The player presses the strings against frets set in this board, on a 12-string guitar. 6,000 a year.

Datum: the body's edge on the neck's face; mm.
- The neck's face is 60.3 wide here and 52 wide at the string nut, 317.5 away. Board and neck edges must be flush.
- On the other side the board continues over the body's top, which slopes away from the neck's plane by 1.25°. The soundhole begins 102.5 in.
- Scale length 635. Eighteen frets are needed, with the twelfth at the datum.
- Fret wire: crown 2 wide and 1 high; tang 0.5 thick and 1.5 deep, with barbs 0.68 across.
- Position marks, 7.5 across and 1.5 thick, go behind frets 3, 5, 7, 9, 12 and 15.
- The strings pass 8.6 above the neck's face at the datum, and must clear the fret there by about 1.6.
- Sweaty hands, constant rubbing.

String height sets the thickness: 8.6 less 1.6 clearance and 1 mm of fret leaves 6 mm. Over the body the underside follows the top, so the board grows to 6 + 102.5 x tan 1.25° = 8.2 mm at its end and needs no separate wedge.

It is 420 mm long and stops at the soundhole. Fret 18 lies 410.5 mm from the nut, so it still has wood behind it. The sides run straight from 52 to 63 mm wide.

Maple is hard enough for fingers and strings, and is stained dark. The face is flat, so one router pass and a 0.6 mm slitting saw finish it. Slots are 2 mm deep, which leaves 0.5 mm under the tang for glue, while the barbs bite into both walls.

The marks sit in pockets 7.6 mm across and 1.5 deep. The upper edges are bevelled at 30°, in line with the fret ends, so nothing catches the hand.

The part in CadQuery (millimetres):

```python
"""Fingerboard."""

from math import radians, tan
import cadquery as cq

SCALE, FRETS = 635, 18
NUT_Y = SCALE / 2
NECK_ANGLE = 1.25  # allows for the neck coming forward under the strings
BOARD_L, NUT_W, BOARD_END_W = 420, 52, 63
BOARD_T, BOARD_BREAK = 6, 0.3  # the frets' bevel runs so far down the board's edge
FRET_BEVEL = 30
FRET_SLOT_W = 0.6
FRET_SLOT_H = 2
DOTS, DOT_D, DOT_T, DOT_PLAY = (3, 5, 7, 9, 12, 15), 7.5, 1.5, 0.05
SIDES = (-1, 1)


def slope(angle):
    return tan(radians(angle))


def fret_y(n):
    return SCALE * 2 ** (-n / 12) - NUT_Y


def board_half(y):
    return (NUT_W + (BOARD_END_W - NUT_W) * (NUT_Y - y) / BOARD_L) / 2


def both_sides(points):
    return [*points, *((-x, y) for x, y in reversed(points))]


def board_outline():
    return cq.Workplane("XY").polyline(both_sides([(BOARD_END_W / 2, NUT_Y - BOARD_L), (NUT_W / 2, NUT_Y)])).close()


def dot_y(n):
    return (fret_y(n - 1) + fret_y(n)) / 2


def edge_bevel(side, y, face):
    """The plane in which the frets' ends and the board's edge are bevelled, for a piece with its origin at y and so far under the face."""
    edge = cq.Vector(side * (NUT_W - BOARD_END_W) / 2, BOARD_L, 0)
    return cq.Plane(
        origin=(side * board_half(y), 0, face - BOARD_BREAK),
        xDir=edge,
        normal=edge.cross(cq.Vector(-slope(FRET_BEVEL), 0, side)),
    )


end = NUT_Y - BOARD_L
part = (
    cq.Workplane("YZ")  # thicker over the body, to lie on the top
    .polyline([(end, end * slope(NECK_ANGLE)), (0, 0), (NUT_Y, 0), (NUT_Y, BOARD_T), (end, BOARD_T)])
    .close()
    .extrude(BOARD_END_W, both=True)
    .intersect(board_outline().extrude(BOARD_T, both=True))
)
for side in SIDES:
    part = part.cut(
        cq.Workplane(edge_bevel(side, 0, BOARD_T)).box(
            2 * BOARD_L, BOARD_END_W, BOARD_T, centered=(True, True, False)
        )
    )

top = cq.Workplane("XY", origin=(0, 0, BOARD_T))
part = (
    part.copyWorkplane(top)
    .pushPoints([(0, fret_y(n + 1)) for n in range(FRETS)])
    .rect(BOARD_END_W, FRET_SLOT_W)
    .cutBlind(-FRET_SLOT_H)
)
part = (
    part.copyWorkplane(top)
    .pushPoints([(0, dot_y(n)) for n in DOTS])
    .hole(DOT_D + 2 * DOT_PLAY, DOT_T)
)

result = part
```
